Turning a knob under a laser head's stage raises a screw that tilts the head. This part joins knob and screw. Heights are from the seat it turns on.

- Seat: a ring round a 12 mm bore, in a recess 14.5 mm wide. The bore runs 5.5 mm down through an aluminium plate.
- Knob: 12 mm bore, from 5.7 to 15 mm below the seat, with an M3 set screw at 12 mm below.
- Screw: stainless, M6 x 0.5, kept from turning, travelling 4.5 mm each way. Both ends of travel stop on this part: the screw's 13 mm head at 3.2 mm above the seat, and a 7 mm washer on its foot at 3.9 mm below.
- An O-ring of 1.2 mm cord must brake the turning inside the plate's bore.
- Load: 74 N down through the screw; up to 1 N·m at the stops.
- The stand's face lies 15.5 mm below the seat.
- Needed: 200 a year.

This is a nut, a thrust bearing and two end stops in one round part, so it is turned. Brass C360 cuts a clean fine thread and does not gall on a stainless screw.

The shank is 11.96 mm, a running fit in the plate and a sliding fit in the knob. A 14 mm collar takes the thrust: 74 / 41 mm² = 1.8 MPa on the seat. It is 3.2 mm thick, so its top is the lower stop.

From below, a 7.5 mm bore goes in 11.1 mm and lets the 7 mm washer rise inside. Its end is the upper stop. Above it remain 7.1 mm of thread, about 14 turns.

The O-ring's groove has a 10 mm floor, which leaves 1 mm to the plate's bore and squeezes the 1.2 mm cord by 0.2 mm. It lies beside the thread, where the shank's wall is thickest. A shallow flat takes the set screw, so its burr cannot jam the knob on the shank.

The model, in build123d:

```python
"""Lift nut."""

from build123d import *

PLAY = 0.04
BASE_T = 10
PLATE_H = 7.5
BLOCK_Z = BASE_T + PLATE_H
TAIL_Z = 22.5
TIP_Z = (6, 9)
SCREW_D = 6
TIP_BALL_D = 4
BALL_SINK = 3
LIFT_TRAVEL = 4.5
NUT_D, NUT_L, NUT_FLAT, COLLAR_D, COLLAR_T, COLLAR_SINK = 12, 15, 5.7, 14, 3.2, 2
NUT_Z, LIFT_Z = BLOCK_Z - COLLAR_SINK, TAIL_Z + TIP_Z[0] - TIP_BALL_D + BALL_SINK
LIFT_L = 20.4
NUT_ROOM = (7.5, LIFT_Z - LIFT_L + LIFT_TRAVEL - NUT_Z + NUT_L)
DRAG_GROOVE_W = 1.5
DRAG_Z = -2.5
NUT_GROOVE = 10
NOTCH_W = 3.3
LOCK_Z = 3


def moved(places, dx, dy=0):
    return [(x + dx, y + dy, *r) for x, y, *r in places]


def oblong(x0, y0, x1, y1, r=0):
    return [(x0, y0, r), (x1, y0, r), (x1, y1, r), (x0, y1, r)]


def centred(size, r=0, grow=0):
    return oblong(-size[0] / 2 - grow, -size[1] / 2 - grow, size[0] / 2 + grow, size[1] / 2 + grow, r)


NUT_NOTCH = moved(centred((NUT_D, NOTCH_W + 1), 1.3), 0, LOCK_Z - NUT_L)  # flat for the knob's set screw


def profile(corners):
    """A face from its corners (u, v) or (u, v, radius)."""
    with BuildSketch(mode=Mode.PRIVATE) as sketch:
        Polygon(*[c[:2] for c in corners], align=None)
        for u, v, r in [c for c in corners if len(c) > 2 and c[2]]:
            fillet(sketch.vertices().sort_by_distance((u, v, 0))[0], r)
    return sketch.sketch


def prism(corners, plane, amount, mode=Mode.ADD):
    extrude(plane * profile(corners), amount, dir=plane.z_dir, mode=mode)


def holes(places, way, d, depth):
    """Flat-bottomed holes that start at the places and go that way."""
    with Locations(*[Plane(p, z_dir=way) for p in places]):
        Cylinder(d / 2, depth, align=STANDING, mode=Mode.SUBTRACT)


def turned(points, mode=Mode.ADD):
    """Revolves a half section (radius, z) about z."""
    revolve(Plane.XZ * profile(points), Axis.Z, mode=mode)


STANDING = (Align.CENTER, Align.CENTER, Align.MIN)
UP = (0, 0, 1)


def drag_groove(inner, outer):
    turned(oblong(inner / 2, DRAG_Z - DRAG_GROOVE_W / 2, outer / 2, DRAG_Z + DRAG_GROOVE_W / 2), Mode.SUBTRACT)


with BuildPart() as part:
    turned([(SCREW_D / 2, -NUT_L), ((NUT_D - PLAY) / 2, -NUT_L), ((NUT_D - PLAY) / 2, 0), (COLLAR_D / 2, 0),
            (COLLAR_D / 2, COLLAR_T), (SCREW_D / 2, COLLAR_T)])
    holes([(0, 0, -NUT_L)], UP, *NUT_ROOM)
    drag_groove(NUT_GROOVE, COLLAR_D)
    prism(NUT_NOTCH, Plane.YZ.offset(-NUT_FLAT), -NUT_D, Mode.SUBTRACT)

result = part.part
```
